Drives, controller, power supply, rails and ducts of a robot, about 6 kg in all, are to be wired on a bench and then lowered into the control box as one unit. Design the panel beneath them. Sizes in mm: x rearwards, y across from the centre.

- It rests on six M4 pillars, 8 high, on a deck: (-21, ±163), (120, ±45), (325, ±160).
- The units have 24 M4 fixings, tightened from above only.
- Cables rise through the deck: three 22 mm holes 46 from (53, 0), with a gland in their middle; a gland 35 across at (188, 0); two 4 mm leads at (120, ±108); a 4 mm hose and a 3 mm lead side by side at (15, 174).
- A camera and its bracket stand on the deck: x 230 to 286, y ±17.
- Free room: x -36 to 358, y ±181.
- The panel must be earthed, and the 24 V units' cases through it.
- 200 a year.

The panel is flat, so it needs only the laser. I take 2 mm galvanised DX51D: the zinc protects it without paint, and bare metal under every foot helps the earthing. A stud at one side takes the earth lead.

Nobody can hold a nut beneath it once it lies on 8 mm pillars. Each of the 24 fixings therefore gets a clinch nut, pressed in from below. The nuts hang 2 mm down and leave 6 mm to the deck.

It measures 368 x 340 mm, which leaves 11 mm to each side wall for lowering it in. The hose and lead at (15, 174) rise in that gap, and the hose passes the panel's edge by 2 mm. One round opening, 116 mm across, clears all three motor cable holes, whose outer edges lie 57 mm from the centre. A 38 mm hole clears the second gland, and a 66 x 40 mm opening lets the camera and its bracket stand on the deck. The two thin leads pass through 12 mm holes with room for grommets.

The model, in OpenSCAD:

```openscad
// Electronics panel.

$fn = 96;

CLEARANCE_M4 = 4.5;
CLINCH_M4 = 5.4;  // shank
LIGHT_X = 97;
LIGHT_Y = 129;
PANEL_Z = 648;
PANEL_T = 2;
PANEL_X = [-28, 340];
PANEL_HALF = 170;
RAIL_Y = 103;
TOP_CAMERA_X = 245;
FEEDER_WAY_X = 188;
CENTRE_X = 53;

// Cased units on the panel: length along x, middles
SERVO_DRIVE = [130, [for (y = [-142, -94, -46]) [235, y]]];
CONTROLLER = [130, [[51, -145]]];
STEPPER_DRIVER = [86, [[55, -70]]];
POWER_SUPPLY = [104, [[235, 40]]];
FEEDER_AMPLIFIER = [100, [[45, -100]]];
EJECTOR = [56, [[60, 160]]];
PANEL_UNITS = [SERVO_DRIVE, CONTROLLER, STEPPER_DRIVER, POWER_SUPPLY, FEEDER_AMPLIFIER, EJECTOR];

// Cut lengths of rail or duct: length, middle, direction
RAIL = [180, [248, RAIL_Y], [1, 0]];
CONTROL_RAIL = [130, [43, RAIL_Y], [1, 0]];
SIGNAL_DUCT = [336, [142.5, 0], [0, 1]];
MAINS_DUCT = [206, [325.5, -47], [0, 1]];
TRACKS = [RAIL, CONTROL_RAIL, SIGNAL_DUCT, MAINS_DUCT];

function both_sides(points) = [for (s = [1, -1], p = points) [p[0], s * p[1]]];

PANEL_SCREWS = both_sides([[-21, 163], [120, 45], [325, 160]]);
PANEL_WAYS = both_sides([[LIGHT_X + 23, LIGHT_Y - 21]]);
PANEL_EARTH = [[250, 157]];
UNIT_SEATS = [for (unit = PANEL_UNITS, at = unit[1], s = [1, -1]) at + [s * (unit[0] / 2 + 5), 0]];
// a screw near each end
TRACK_SEATS = [for (track = TRACKS, s = [1, -1]) track[1] + s * (track[0] / 2 - 15) * track[2]];
PANEL_NUTS = concat(UNIT_SEATS, TRACK_SEATS);

module rounded_rectangle(x, y, r) {
    offset(r = r) square([x - 2 * r, y - 2 * r], center = true);
}

module holes(d, points) {
    for (p = points) translate(p) circle(d = d);
}

translate([0, 0, PANEL_Z])
linear_extrude(PANEL_T)
difference() {
    translate([(PANEL_X[0] + PANEL_X[1]) / 2, 0])
        rounded_rectangle(PANEL_X[1] - PANEL_X[0], 2 * PANEL_HALF, 5);
    translate([CENTRE_X, 0])  // the motors' cables come up here
        circle(58, $fn = 192);
    translate([TOP_CAMERA_X + 12, 0])
        rounded_rectangle(66, 40, 5);
    translate([FEEDER_WAY_X, 0])
        circle(19);
    holes(CLEARANCE_M4, PANEL_SCREWS);
    holes(CLINCH_M4, PANEL_NUTS);
    holes(4, PANEL_EARTH);
    holes(12, PANEL_WAYS);
}
```
